- Holds one folding arm of an eight-rotor drone to its body.
- Datum: the face the arm presses on in flight, x outward, z from the arm's axis, sizes in mm.
- Body plates lie at z = ±22, with M4 clearance holes at x = -19 and -38, y = ±21.
- Arm knuckle: 38 wide with its washers. It turns down on a pin at x = 10, z = -17, which is 8 thick on the +y side and 6 on the other.
- Hinge springs: conical washers, 14 across, on the pin outside the -y lug. They draw the knuckle and its washers against that lug with 5 kN.
- In flight the knuckle's back bears on x = 0, from z = -8 to 14.
- Latch: 37.5 wide, on a 4 dowel at x = 8, z = 22. Its spring, 5 across, stands at x = -4.5 from z = 18.
- Wires: a nylon bush for a 22 hole, on the arm's axis.
- Lift: up to 80 N m about the pin. Hard landing: 667 N outward at the latch dowel.
- Outdoors, chemicals. 1,600 a year.

Lift tries to turn the arm up about a pin only 20 mm below the middle of its seat. So 80 N m becomes 80 / 0.020 = 4 kN, pushing on the wall and pulling on the pin. One solid piece should hold both, with its holes bored true to the seat. I mill it from 7075-T6. Bare, that alloy pits outdoors and under crop chemicals, most of all beside steel pins. So the part is anodised 15 µm thick and sealed before it is fitted, hinge holes included: the coat narrows them by 0.015 mm, and the pin has 0.03 mm of play. Only the threads and the latch dowel's holes are plugged. The dowel then goes in with waterproof grease, and the screws with threadlocker, to keep the wet out.

The wall is 9 mm thick. Each hinge lug has an 8 mm radius. The weaker one, with the 8 mm hole, is 5.8 mm thick: 2,000 / (8 x 5.8) = 43 MPa. The springs squeeze the other lug against a washer of 14 x 6.1, which has 125 mm² of face: 5,000 / 125 = 40 MPa. The gap is 38.2 mm, 0.2 more than the knuckle's stack.

Behind the wall two legs, 8 mm thick, take four M4 threads above and four below, 9.5 mm deep. The room between them is open to the rear for the wires, with 4.4 mm corners for the cutter. Each leg has a slotted window. A 5.5 mm pocket, 4 mm deep, seats the latch spring.

The part in FreeCAD (millimetres):

```python
"""Fork. Sizes are before anodising, 0.015 thick and sealed; the threads and the latch dowel's holes are plugged."""

import math

import FreeCAD as App
import Part
from FreeCAD import Vector

PITCH = {3: 0.5, 4: 0.7, 5: 0.8, 6: 1.0}
LEAD = 0.4  # lead-in on bores
BODY_H = 44
FORK_L, FORK_W, FORK_WALL, FORK_LEG, FORK_GAP, FORK_BORE = 44, 50, 9, 8, 38.2, 22
FORK_SCREWS = [(x, y) for x in (-38, -19) for y in (-21, 21)]
FORK_TAP, FORK_WINDOW, FORK_LUG = 9.5, (-26, 26, 15), 8
PIVOT = (10, -17)
PIVOT_D = 6
COLLAR_D = 8
LATCH_PIN = (8, 22)
LATCH_PIN_D = 4
LATCH_LUG = 6
SPRING_X = -4.5
SPRING_SEAT = 5.5
SPRING_Z = 18
SOCKET_L = 20
SOCKET_W = 34
BUSH_FLANGE = 1
SHIM_T = 1
STACK_Y = SOCKET_W / 2 + BUSH_FLANGE + SHIM_T


def bore(at, way, d, depth):
    """A hole down from a face at a point, the face looking along way."""
    return Part.makeCylinder(d / 2, depth, at, way * -1)


def tapped(at, way, d, depth):
    """A blind thread; the core hole goes two pitches further."""
    return [bore(at, way, d, depth), bore(at, way, d - PITCH[d], depth + 2 * PITCH[d])]


def lead_in(at, way, d, size=LEAD):
    return Part.makeCone(d / 2 + size, d / 2, size, at, way * -1)


def side_point(x, z):
    return Vector(x, -FORK_W / 2, z)


def line(a, b):
    return Part.LineSegment(a, b).toShape()


def tangent_point(z, pin, lug, turn):
    """Where the line from (0, z) touches the lug's circle."""
    dx, dz = -pin[0], z - pin[1]
    angle = math.atan2(dz, dx) + turn * math.acos(lug / math.hypot(dx, dz))
    return side_point(pin[0] + lug * math.cos(angle), pin[1] + lug * math.sin(angle))


# side profile with both lugs
bottom, top = side_point(-FORK_L, -BODY_H / 2), side_point(-FORK_L, BODY_H / 2)
side = []
last = bottom
for pin, lug, low, high in ((PIVOT, FORK_LUG, -BODY_H / 2, -7), (LATCH_PIN, LATCH_LUG, 9, BODY_H / 2)):
    start, end = tangent_point(low, pin, lug, 1), tangent_point(high, pin, lug, -1)
    side += [
        line(last, side_point(0, low)),
        line(side_point(0, low), start),
        Part.Arc(start, side_point(pin[0] + lug, pin[1]), end).toShape(),
        line(end, side_point(0, high)),
    ]
    last = side_point(0, high)
side += [line(last, top), line(top, bottom)]
fork = Part.Face(Part.Wire(side)).extrude(Vector(0, FORK_W, 0))

# window through both legs
x, length, height = FORK_WINDOW
r = height / 2
x1, x2 = x - length / 2 + r, x + length / 2 - r
window = Part.Wire([
    line(side_point(x1, -r), side_point(x2, -r)),
    Part.Arc(side_point(x2, -r), side_point(x2 + r, 0), side_point(x2, r)).toShape(),
    line(side_point(x2, r), side_point(x1, r)),
    Part.Arc(side_point(x1, r), side_point(x1 - r, 0), side_point(x1, -r)).toShape(),
])
fork = fork.cut(Part.Face(window).extrude(Vector(0, FORK_W, 0)))

# gap between the lugs
fork = fork.cut(Part.makeBox(2 * SOCKET_L, FORK_GAP, 2 * BODY_H, Vector(0, -STACK_Y, -BODY_H)))

# room between the legs
inner_w = FORK_W - 2 * FORK_LEG
room = Part.makeBox(2 * FORK_L, inner_w, 2 * BODY_H, Vector(-FORK_WALL - 2 * FORK_L, -inner_w / 2, -BODY_H))
room = room.makeFillet(4.4, [e for e in room.Edges if abs(e.CenterOfMass.z) < 1e-6])
fork = fork.cut(room)

holes = [
    bore(Vector(0, 0, 0), Vector(1, 0, 0), FORK_BORE, FORK_WALL),
    lead_in(Vector(0, 0, 0), Vector(1, 0, 0), FORK_BORE, 1),
]
for pin, d, sides in ((PIVOT, COLLAR_D, [1]), (PIVOT, PIVOT_D, [-1]), (LATCH_PIN, LATCH_PIN_D - 0.02, [-1, 1])):
    for s in sides:
        at, way = Vector(pin[0], s * FORK_W / 2, pin[1]), Vector(0, s, 0)
        holes += [bore(at, way, d, FORK_LEG), lead_in(at, way, d)]
for x, y in FORK_SCREWS:
    for s in (-1, 1):
        holes += tapped(Vector(x, y, s * BODY_H / 2), Vector(0, 0, s), 4, FORK_TAP)
holes.append(bore(Vector(SPRING_X, 0, BODY_H / 2), Vector(0, 0, 1), SPRING_SEAT, BODY_H / 2 - SPRING_Z))
for hole in holes:
    fork = fork.cut(hole)

result = fork.removeSplitter()
Part.show(result)
```
